- Closes the battery opening in the chest of an industrial walking robot. One person takes it off at each battery change.
- Datum: the centre of the opening, which is 366 mm wide and 154 mm high.
- The frame round it is flat, 412 mm wide and 178 mm high, on the same centre. Only the heads of its 14 M3 button screws stand on it, 5.7 mm across and 1.65 mm high, in two rows 85 mm above and below the centre.
- Four M5 threads in the frame: 191 mm to each side, two of them 57 mm above the centre and two 59 mm below.
- The battery has its own fixing, so the part bears only handling and knocks.
- Protection IP20, indoors.
- 50 a year, with no money for tools.

Nothing loads this panel, so it can be flat sheet. I cut it by laser from 1.5 mm 6061-T6, 402 x 161 mm. That weighs about 260 g; the same sheet in steel would be three times as heavy. A laser needs no tool at 50 a year.

The panel overlaps the opening by 18 mm at the sides, where the screws are, and by 3.5 mm above and below, so no finger gets in. It stays 5 mm inside the frame's edge at the sides, and 1.65 mm clear of the screw heads above and below. The corners are rounded to 4 mm for the hands that lift it off.

Four 5.5 mm holes clear M5 wing screws, which need no key.

The part in CadQuery (millimetres):

```python
"""Chest panel. The opening's centre is at x = 0, z = 153, and the frame's front face at y = -52; z is up, and -y points out of the chest."""

import cadquery as cq

CLEARANCE = 5.5
TORSO_FRONT = -52
PANEL_T = 1.5
LATCH_SPOTS = [(191, 94), (-191, 94), (191, 210), (-191, 210)]

front = cq.Workplane("XZ", origin=(0, TORSO_FRONT, 0))

panel = front.center(0, 153).rect(402, 161).extrude(PANEL_T).edges("|Y").fillet(4)
panel = panel.cut(front.pushPoints(LATCH_SPOTS).circle(CLEARANCE / 2).extrude(PANEL_T))

result = panel
```
